Things get put down on the control lid of a low vehicle and pushed about. This cover should meet them before they knock the buttons sideways, and leave every control free to use. Points are (x from the centreline, y from the nose).

- Four buttons with 29 mm bezels, 14 high, at (±86, 98) and (±86, 155).
- An emergency stop with a 40 mm head, 23 high, at (−148, 128).
- A sound unit, 83 × 70, 18 high, centred at (0, 123).
- Spacers 10 mm high stand on the lid, with M4 screws, at (±92, 72), (±171, 106) and (±171, 188).
- The lid's side edges are at x ±189. A handle's feet end at y 54. Behind y 204 the cover would hit the deck when the lid is open.

300 a year.

A flat sheet on the six spacers does it. Its edge stands 10 to 12 mm above the lid, so a box slid across the lid stops against it and not against a bezel.

2 mm S235, laser-cut, is stiff enough with a screw near each corner. The outline is 358 wide, 10 mm inside the lid's edges. It begins at y 58, 4 behind the handle's feet, and ends at y 196, short of the deck. The front corners are cut off at a slant and all corners have a 2 mm radius.

Openings follow the controls: 33 mm round the buttons, 46 round the stop, 86 × 74 for the sound unit. The stop's head stands 11 above the sheet, so a palm finds it first. Edges are broken by 0.3 mm and the plate is powder coated.

The part in FreeCAD (millimetres):

```python
"""Guard plate."""

import FreeCAD as App
import Part
from FreeCAD import Vector

T2 = 2
CLEAR = {3: 3.4, 4: 4.5, 5: 5.5, 6: 6.6, 8: 9, 10: 11}  # ISO 273 clearance holes
GUARD_W = 358
GUARD_FACET = 198
GUARD_Y = (58, 99, 196)
GUARD_SCREWS = [(s * x, y) for s in (-1, 1) for x, y in ((92, 72), (171, 106), (171, 188))]
BUTTONS = {"Start": (-86, 155), "Stop": (-86, 98), "Reset": (86, 155), "Power": (86, 98)}
BUTTON_WELL = 33
ESTOP = (-148, 128)
ESTOP_WELL = 46
ALARM_Y = 123
ALARM_WINDOW = (86, 74)


def both_sides(*half):
    """An outline that is symmetric about x = 0, from its half."""
    return [*half, *[(-x, y) for x, y in reversed(half)]]


def plate(points, radius):
    """A plate of thickness T2 with rounded corners."""
    corners = [Vector(x, y, 0) for x, y in points]
    face = Part.Face(Part.makePolygon(corners + corners[:1]))
    solid = face.extrude(Vector(0, 0, T2))
    upright = [e for e in solid.Edges if e.BoundBox.ZLength > T2 / 2]
    return solid.makeFillet(radius, upright)


def hole(position, diameter):
    x, y = position
    return Part.makeCylinder(diameter / 2, T2, Vector(x, y, 0))


guard = plate(both_sides((GUARD_FACET / 2, GUARD_Y[0]), (GUARD_W / 2, GUARD_Y[1]), (GUARD_W / 2, GUARD_Y[2])), 2)

width, height = ALARM_WINDOW
openings = [plate(both_sides((width / 2, ALARM_Y - height / 2), (width / 2, ALARM_Y + height / 2)), 1)]
openings += [hole(p, BUTTON_WELL) for p in BUTTONS.values()]
openings.append(hole(ESTOP, ESTOP_WELL))
openings += [hole(p, CLEAR[4]) for p in GUARD_SCREWS]

for opening in openings:
    guard = guard.cut(opening)

result = guard
Part.show(result)
```
